This cover closes the back of a servo motor over its position sensor and carries the feedback socket, sealed to IP65 against coolant. Measured from the housing's rear face, the sensor is 68 mm across and its wiring needs room up to 35 mm, while the machine allows 61 mm; the housing is eight-sided, 170.3 mm across flats outside and 161.2 mm inside, with eight M4 threads at radius 84 mm from 22.5°, used with 9 mm washers, and a 2 mm foam gasket that wants about 35% squeeze. The socket faces up, 23 mm back, with its seat 54 mm above the axis: it has an M12 neck with a flat 5.3 mm from its centre, a 20 mm flange and an O-ring, and we make 30,000 motors a year.

A deep shape with a socket on its side is cheapest as one moulding, here in flame-retardant PBT-GF30, which stays stiff when warm.

An eight-sided skirt 8 mm high covers the housing. Only the middle rises, as a dome 82 mm across with 2.5 mm walls. Its top is 38 mm behind the housing's face, with 35.5 mm clear inside for the wiring.

Eight feet 1.3 mm high stand on the housing round the screws. They set the foam's squeeze at 0.7 of 2 mm, 35%, and take the screws' force, with 4.3 mm of solid plastic under each washer. Wells 9.6 mm across sink the washers and heads.

On top the dome grows into a tower 40 mm wide, so that the socket gets a flat seat. A slide in the mould forms that seat and a 12.2 mm hole with a flat, which stops the socket turning as its nut is tightened.

Four ribs reach about 2 mm into the housing and guide the cap to within roughly 1 mm before the screws go in.

CAD program (build123d, mm):

```python
"""Cap. z = 0 is the skirt's rim, 1.3 mm behind the housing's rear face; z runs to the rear and y up, from the motor's axis.

PARTING_Z, REAR_END, CAP_Z, FEEDBACK_Z and CAP_END count from the motor's front mounting face, 164 mm ahead of the housing's rear face.
"""

from math import cos, pi, radians, sin, tan
from build123d import *

DRAFT_OUT = 1
DRAFT_IN = 2
CLEARANCE = {2: 2.2, 3: 3.4, 4: 4.5, 5: 5.5, 6: 6.6}
DRILL_POINT = 140
TIE_ANGLE = 22.5
PARTING_Z = 140
REAR_END = 164
BODY_R = 2
REAR_AF, REAR_STEP = 173.8, 0.9
CAP_AF, CAP_SKIRT, CAP_DRAFT = 170.6, 8, 2
CAP_END, CAP_WALL, DOME_D, TOWER_W, TOWER_TOP = 202, 2.5, 82, 40, 54
CAP_SCREW_R = 84
CAP_SEAT = 3
CAP_WELL_D = 9.6
CAP_RIM = 4.5
CAP_FOOT = (7.6, 1.3)
FEEDBACK_Z = 187
FEEDBACK_THREAD = 12
FEEDBACK_FLAT = 5.3
CAP_Z = REAR_END + CAP_FOOT[1]


def polar(r, angle):
    return r * cos(radians(angle)), r * sin(radians(angle))


def ring_of(r, count, first=0):
    return [polar(r, first + 360 * k / count) for k in range(count)]


def slope(angle):
    return tan(radians(angle))


def octagon(flats, r=BODY_R):
    return [(x, y, r) for x, y in ring_of(flats / 2 / cos(pi / 8), 8, 22.5)]


CAP_SCREWS = ring_of(CAP_SCREW_R, 8, TIE_ANGLE)


def outline(corners, plane=Plane.XY):
    """A sketch through corners (x, y) or (x, y, radius)."""
    if sum(a[0] * b[1] - b[0] * a[1] for a, b in zip(corners, [*corners[1:], corners[0]])) < 0:
        corners = corners[::-1]
    with BuildSketch(plane) as sketch:
        Polygon(*[c[:2] for c in corners], align=None)
        for radius in sorted({c[2] for c in corners if len(c) > 2 and c[2]}):
            spots = [Vector(c[:2]) for c in corners if c[2:] == (radius,)]
            fillet([v for v in sketch.vertices() if any((Vector(v) - s).length < 1e-4 for s in spots)], radius)
    return sketch.sketch


def section(*corners):
    """Half of a round piece, through corners (radius, z), ready to revolve about z."""
    return outline(list(corners), Plane.XZ)


def upright(x, y, z):
    """A place on top of the motor, with its z pointing up and its y toward the shaft's end."""
    return Location((x, y, z), (-90, 0, 0))


def drilled(*steps, point=True):
    """A stepped hole that runs down from z = 0 through (diameter, depth) pairs and ends in the drill's point."""
    d, depth = steps[-1]
    with BuildPart() as hole:
        revolve(section((0, 0), *[(w / 2, -z) for w, z in steps], (0, -depth - point * d / 2 / slope(DRILL_POINT / 2))), Axis.Z)
    return hole.part


def drafted(plan, foot, top, angle, edge=0):
    """A block on plan that narrows by its draft from z = foot to z = top, where its edge may be rounded."""
    with BuildPart() as block:
        with BuildSketch(Plane.XY.offset(foot)):
            add(plan)
        extrude(amount=top - foot)
        ends = block.faces().sort_by(Axis.Z, reverse=top < foot)
        draft(ends[1:-1], Plane((0, 0, foot), z_dir=(0, 0, top - foot)), angle)
        if edge:
            fillet(block.faces().sort_by(Axis.Z, reverse=top < foot)[-1].edges(), edge)
    return block.part


def between_bosses(flats, blend, *bosses):
    """An eight-sided opening, less the bosses (places, radius) that stand in its corners."""
    with BuildSketch() as opening:
        add(outline(octagon(flats, 0)))
        for places, radius in bosses:
            with Locations(*places):
                Circle(radius, mode=Mode.SUBTRACT)
        fillet(opening.vertices(), blend)
    return opening.sketch


REAR_ROOM_AF = REAR_AF - 2 * REAR_STEP - 2 * (REAR_END - PARTING_Z) * slope(DRAFT_IN) - 2 * CAP_RIM
CAP_H, DOME_H = CAP_END - CAP_Z, CAP_END - CAP_Z - CAP_SKIRT
FEEDBACK_PLACE = upright(0, TOWER_TOP, FEEDBACK_Z - CAP_Z)
PAD_W, PAD_T = 22, 2.8


def dome(inset, z, height, edge):
    """The cap's dome with the tower for the feedback socket, from z up; inset gives its inside."""
    with BuildSketch() as plan:
        Circle(DOME_D / 2 - inset)
        Rectangle(TOWER_W - 2 * inset, TOWER_TOP + 1 - inset, align=(Align.CENTER, Align.MIN))
        fillet(plan.vertices().group_by(Axis.Y)[-1], 8 - inset)
        fillet(plan.vertices().filter_by(lambda v: abs(Vector(v).length - DOME_D / 2 + inset) < 0.01 and v.Y > 1), 3 + inset)
    return drafted(plan.sketch, z, z + height, CAP_DRAFT, edge)


def feedback_seat(above):
    """The flat seat and the hole for the feedback socket."""
    seat, hole = PAD_W / 2 - 0.5, FEEDBACK_THREAD / 2 + 0.1
    with BuildPart() as steel:
        revolve(section((0, above), (seat + above * slope(2 * DRAFT_IN), above), (seat, 0), (hole + 0.1, 0), (hole, -PAD_T), (0, -PAD_T)), Axis.Z)
        with Locations((FEEDBACK_FLAT + 0.15, 0, 0)):  # flat, against turning
            Box(FEEDBACK_THREAD, FEEDBACK_THREAD, PAD_T, align=(Align.MIN, Align.CENTER, Align.MAX), mode=Mode.SUBTRACT)
    return steel.part


under, well, hole = CAP_SKIRT - CAP_WALL, CAP_SKIRT - CAP_SEAT, CLEARANCE[4] + 0.2
with BuildPart() as cap:
    add(drafted(outline(octagon(CAP_AF, 4)), 0, CAP_SKIRT, CAP_DRAFT, 1.5))
    # dome and hollow
    add(dome(0, CAP_SKIRT, DOME_H, CAP_WALL + 1))
    fillet([e for e in cap.edges().filter_by_position(Axis.Z, CAP_SKIRT - 0.01, CAP_SKIRT + 0.01) if e.center().length < TOWER_TOP + 10], 1.5)
    add(drafted(between_bosses(CAP_AF - 2 * CAP_WALL, 2, (CAP_SCREWS, CAP_WELL_D / 2 + CAP_WALL)), 0, under, CAP_DRAFT, 1), mode=Mode.SUBTRACT)
    add(dome(CAP_WALL - 0.1, under, DOME_H, 1), mode=Mode.SUBTRACT)
    # feet, and wells for the screws' heads
    with BuildSketch():
        with Locations(*CAP_SCREWS):
            Circle(CAP_FOOT[0] / 2)
    extrude(amount=-CAP_FOOT[1], taper=CAP_DRAFT)
    with Locations(*[(x, y, CAP_SKIRT) for x, y in CAP_SCREWS]):
        add(drilled((CAP_WELL_D + 0.4, 0), (CAP_WELL_D, well), (hole + 0.1, well), (hole, CAP_SKIRT), (hole, CAP_SKIRT + CAP_FOOT[1]), point=False), mode=Mode.SUBTRACT)
    # ribs, whose ends enter the housing and guide the cap
    tab = REAR_ROOM_AF / 2 - 1.1
    with BuildSketch(Plane.XY.offset(under)):
        with PolarLocations((DOME_D / 2 + CAP_AF / 2) / 2 - 1, 4, 45):
            Rectangle(CAP_AF / 2 - DOME_D / 2 - 1, 1.6)
    extrude(amount=-4, taper=DRAFT_OUT)
    with BuildSketch(Plane.XY.offset(under)):
        with PolarLocations(tab - 2.8, 4, 45):
            Rectangle(6, 1.8)
    extrude(amount=-under - 3.5, taper=DRAFT_OUT)
    # flat seat and hole for the feedback socket
    with BuildSketch(Plane(FEEDBACK_PLACE).offset(-PAD_T)):
        with Locations((0, FEEDBACK_Z - CAP_Z - under - 2)):
            Rectangle(PAD_W, CAP_H - CAP_WALL - under - 1, align=(Align.CENTER, Align.MAX))
    extrude(amount=1.5)
    with Locations(FEEDBACK_PLACE):
        add(feedback_seat(2), mode=Mode.SUBTRACT)

result = cap.part
```
